Each of a training quadcopter's four motors has a leg under it. That makes 1,600 a year.

Datum: underside of the arm plate, on the motor's axis. The motor's four M3 screws, on a 16 mm square, come up from below through leg and plate; their button heads are 5.7 mm across. The floor is 50 mm below the datum, and a rubber foot, 8 mm across and 2 mm high, is glued to the leg's end. The arm's pad is 33 mm across.

Beginners drop the aircraft from half a metre. That puts about 67 N along each leg, or 270 N if one leg lands first, and I'd allow 130 N sideways at the foot in that case. Grass, wet floors and frost all occur. Keep it light, as there are four of them.

Sideways load decides this leg. I mould it in 30% glass-filled nylon as a hollow cone, open at the top, so that the core pulls straight out.

The flange is 29 mm across and 2.5 mm thick, which just covers the screw heads. The cone below starts at 14 mm, which leaves room for those heads beside it, and tapers to 9 mm at the foot. The wall is about 1.9 mm. At the root, 130 N x 47.5 mm over a section modulus of about 196 mm³ gives 32 MPa, against about 100 for the damp material. Along the leg, 270 N on about 43 mm² near the tip is under 7 MPa.

Its length is 48 mm, and the rubber foot makes up the 50. The end is closed, so the foot has a flat of 8 mm to be glued to. The gate sits there too, hidden by the foot. The corner under the flange has a radius of 1 mm.

The part in CadQuery (millimetres):

```python
"""Leg."""

import cadquery as cq

PLATE_Z = 50
CORNERS = [(-1, -1), (1, -1), (1, 1), (-1, 1)]  # signs of x and y at the corners of the screws' square
M3_CLEAR = 3.4
MOTOR_HOLES = 16  # four M3 on a 16 mm square
FOOT_H = 2
LEG_H, LEG_FLANGE_D, LEG_FLANGE_T, LEG_ROOT_D, LEG_TIP_D, LEG_WALL = PLATE_Z - FOOT_H, 29, 2.5, 14, 9, 1.8
MOTOR_PATTERN = [(sx * MOTOR_HOLES / 2, sy * MOTOR_HOLES / 2) for sx, sy in CORNERS]

root, tip = LEG_ROOT_D / 2, LEG_TIP_D / 2
rounded = (root, root - LEG_WALL, tip - LEG_WALL)  # radii of the edges with a 1 mm fillet

leg = (
    cq.Workplane("XZ")
    .polyline([(0, -LEG_H), (tip, -LEG_H), (root, -LEG_FLANGE_T), (LEG_FLANGE_D / 2, -LEG_FLANGE_T), (LEG_FLANGE_D / 2, 0),
               (root - LEG_WALL, 0), (tip - LEG_WALL, LEG_WALL - LEG_H), (0, LEG_WALL - LEG_H)])
    .close()
    .revolve(360, (0, 0, 0), (0, 1, 0))
    .faces("<Z").edges().fillet(0.5)
    .edges("%CIRCLE").filter(lambda e: any(abs(e.radius() - r) < 1e-4 for r in rounded)).fillet(1)
    .faces(">Z").workplane(origin=(0, 0, 0))
    .pushPoints(MOTOR_PATTERN)
    .hole(M3_CLEAR)
)

result = leg
```
